When a robot's turning column overruns, this piece under it must push a loose steel slider against a buffer, with 20 kN at radius 83. Heights are taken down from the column's reducer seat, radii from the turning axis. The reducer's flange is 170 mm across and 16 mm thick, its body 146 mm; two M6 threads in the column are reached through the flange at radius 79, ±15°. The slider spans radii 75.5 to 90.5 and its top is 23 mm down; it must be met 24° from the piece's middle. The buffers' tops are 36 mm down, and a fixed rim of inner radius 91 begins 23 mm down. Around the flange, from radius 86, the aluminium column (165 MPa yield) reaches 22.3 mm down and may be cut away to radius 94. Yearly quantity: 2,000.

Two M6 screws at radius 79 would see 21 kN / 40 mm² = 520 MPa in shear, too much for class 8.8, so the dog passes the force on by shape. Beside the reducer's flange it rises as a tongue, out to radius 94, into a matching keyway in the column. There the force is 20 × 83 / 90 = 18.4 kN on some 147 mm² of flank, with its rounded corner counted in part, or about 125 MPa, below the casting's yield. The screws, in clearance holes, hold it up and keep it from tipping: the slider pushes 17 mm below the middle of the tongue's flank, and 20 kN × 17 mm = 340 N m pulls about 6 kN on the screw nearer the slider, half the proof load of an M6 of class 8.8.

Its underside is 34 mm down. It clears the buffers by 2 mm and catches the slider over 11 mm of height. Less the rounded inner corner, that contact is 11 × 13 mm, or 140 MPa, which C45 stands.

Below the column's edge the outside is cut back to radius 90, to pass the fixed rim by 1 mm. The flanks lie 24° each way from the middle. It is milled from flat bar in two clampings, with notches for the screw heads, then tumbled and zinc plated.

CAD program (FreeCAD, mm):

```python
"""Stop dog. z runs up from the robot's mounting face, so the column's reducer seat is at z = 258; the turning axis is x = y = 0, and the dog's middle lies on +x."""

import math
import FreeCAD as App
import Part
from FreeCAD import Vector

CLEAR = {3: 3.4, 4: 4.5, 5: 5.5, 6: 6.6, 8: 9, 10: 11, 12: 13.5}
GEAR_1_OD = 170
GEAR_1_FLANGE = 16
GEAR_1_BODY = 146
GEAR_1_LENGTH = 66
GEAR_1_PCD = 158
GEAR_1_N = 12
GEAR_1_M = 6
SLIDER_1_R = 83
SLIDER_1_W = 15
SLIDER_PLAY = 0.5
DOG_HALF = 24
DOG_T = 18
DOG_CORNER = 3.5
TONGUE_R = 94
BASE_H = 235
DECK_TOP = 192


def sector(inner, outer, half, bottom, top):
    def at(radius, angle):
        t = math.radians(angle)
        return Vector(radius * math.cos(t), radius * math.sin(t), bottom)

    wire = Part.Wire([
        Part.Arc(at(outer, -half), at(outer, 0), at(outer, half)).toShape(),
        Part.LineSegment(at(outer, half), at(inner, half)).toShape(),
        Part.Arc(at(inner, half), at(inner, 0), at(inner, -half)).toShape(),
        Part.LineSegment(at(inner, -half), at(outer, -half)).toShape(),
    ])
    return Part.Face(wire).extrude(Vector(0, 0, top - bottom))


def notch(radius, r, angle, bottom, top):
    """A screw notch, open towards the turning axis."""
    a = Vector(0.9 * radius, -r, bottom)
    b = Vector(radius, -r, bottom)
    c = Vector(radius, r, bottom)
    d = Vector(0.9 * radius, r, bottom)
    wire = Part.Wire([
        Part.LineSegment(a, b).toShape(),
        Part.Arc(b, Vector(radius + r, 0, bottom), c).toShape(),
        Part.LineSegment(c, d).toShape(),
        Part.LineSegment(d, a).toShape(),
    ])
    solid = Part.Face(wire).extrude(Vector(0, 0, top - bottom))
    return solid.rotated(Vector(0, 0, 0), Vector(0, 0, 1), angle)


GEAR_1_Z = DECK_TOP + GEAR_1_LENGTH
CASE_1_SEAT = GEAR_1_Z - GEAR_1_FLANGE
DOG_Z = CASE_1_SEAT - DOG_T
DOG_SEAT = DOG_Z + GEAR_1_M + 0.5
DOG_ANGLES = [360 / GEAR_1_N * (k - 0.5) for k in range(2)]
TONGUE_TOP, STEP_W = GEAR_1_Z - 0.5, 16

dog = sector(GEAR_1_BODY / 2 + 0.5, TONGUE_R, DOG_HALF, DOG_Z, TONGUE_TOP)
corners = [e for e in dog.Edges if e.BoundBox.ZLength > DOG_T]
dog = dog.makeFillet(DOG_CORNER, corners)

# seat on the reducer flange
seat_r = (GEAR_1_OD - STEP_W) / 2 + 0.3
dog = dog.cut(sector(seat_r - STEP_W / 2, seat_r + STEP_W / 2, DOG_HALF + 2, CASE_1_SEAT, TONGUE_TOP))

# screw holes
for angle in DOG_ANGLES:
    t = math.radians(angle)
    point = Vector(GEAR_1_PCD / 2 * math.cos(t), GEAR_1_PCD / 2 * math.sin(t), DOG_Z)
    dog = dog.cut(Part.makeCylinder(CLEAR[GEAR_1_M] / 2, CASE_1_SEAT - DOG_Z, point))

# room for the rim of the base
rim_r = SLIDER_1_R + (SLIDER_1_W + STEP_W) / 2 - SLIDER_PLAY
dog = dog.cut(sector(rim_r - STEP_W / 2, rim_r + STEP_W / 2, DOG_HALF + 2, DOG_Z, BASE_H + 1))

# screw notch
for angle in DOG_ANGLES:
    dog = dog.cut(notch(GEAR_1_PCD / 2, 5.5, angle, DOG_Z, DOG_SEAT))

result = dog
Part.show(result)
```
